Job: keep a coil's wire off the stator iron inside one slot. The motor runs from a 400 V drive, and the winding is class F, up to 155 °C.

Seen from the shaft axis, the slot runs from 14 to 20.4 mm radius. It is 5.7 mm wide at the inner end and 10.4 mm at the outer end, with corner radii of 0.4 and 1.2 mm. It opens inward through a mouth 2 mm wide, which must stay free for the winding needle. The stack is 40 mm long. On each end lies a moulded cap with a 1.4 mm floor, whose openings locate on the liner. After winding, a wedge 5 mm wide and 0.5 mm thick slides in behind the mouth.

Every 0.1 mm of thickness costs copper. Nine slots a motor make 13,500 pieces a year.

A folded sheet takes less of the slot than a moulding would. I use 0.2 mm laminate, PET film with aramid paper on both sides, because plain PET film would not stand class F. It is die-cut flat and folded hot to the slot's floor, flanks and tooth tips.

The two lips run in under the tooth tips and stop at the mouth, so the needle has its full 2 mm. Each lip gives the wedge 1.5 mm of overlap. The wire therefore has no short path round the edge to the iron.

The liner is 43.6 mm long, 1.8 mm past the stack at each end. That takes it through the cap's 1.4 mm floor with 0.4 mm to spare, so no gap is left at the slot's end, where the wire bends and presses hardest.

CAD program (FreeCAD, mm):

```python
"""Slot liner."""

import math
import FreeCAD as App
import Part
from FreeCAD import Vector

SLOTS = 9
SHEET_T = 0.5
SHEETS = 80
STACK_L = SHEETS * SHEET_T
TOOTH_W, SLOT_MOUTH, SLOT_TOP, SLOT_FLOOR = 4.2, 2, 14, 20.4  # top and floor from the axis
SLOT_TOP_R, SLOT_FLOOR_R = 0.4, 1.2  # the slot's corners
LINER_T, LINER_OUT = 0.2, 1.8  # its lips lie under the tooth tips, and its ends in the end caps
WEDGE_T = 0.5
SLOT_PITCH = 360 / SLOTS
SLOT_HALF = math.radians(SLOT_PITCH / 2)
COIL_FROM = SLOT_TOP + LINER_T + WEDGE_T  # the wedge's back, from the axis
LINER_HALF_L = STACK_L / 2 + LINER_OUT


def flank(along, inset=0.0):
    """Half the slot's width at that distance from the axis."""
    return along * math.tan(SLOT_HALF) - (TOOTH_W / 2 + inset) / math.cos(SLOT_HALF)


def long_edges(shape, x):
    """The edges along Z at that x, of a shape centred on Z = 0."""
    return [e for e in shape.Edges
            if abs(e.CenterOfMass.z) < 1e-4 and abs(e.CenterOfMass.x - x) < 1e-4]


def slot_prism(inset=0.0):
    """A slot on +X, between teeth with parallel sides."""
    top, floor = SLOT_TOP + inset, SLOT_FLOOR - inset
    z = -LINER_HALF_L
    outline = Part.makePolygon([
        Vector(top, -flank(top, inset), z),
        Vector(floor, -flank(floor, inset), z),
        Vector(floor, flank(floor, inset), z),
        Vector(top, flank(top, inset), z),
        Vector(top, -flank(top, inset), z),
    ])
    slot = Part.Face(outline).extrude(Vector(0, 0, 2 * LINER_HALF_L))
    slot = slot.makeFillet(SLOT_TOP_R - inset, long_edges(slot, top))
    slot = slot.makeFillet(SLOT_FLOOR_R - inset, long_edges(slot, floor))
    return slot


def slot_mouth():
    return Part.makeBox(COIL_FROM, SLOT_MOUTH, 2 * LINER_HALF_L,
                        Vector(0, -SLOT_MOUTH / 2, -LINER_HALF_L))


liner = slot_prism().cut(slot_prism(LINER_T)).cut(slot_mouth())

result = liner.removeSplitter()
Part.show(result)
```
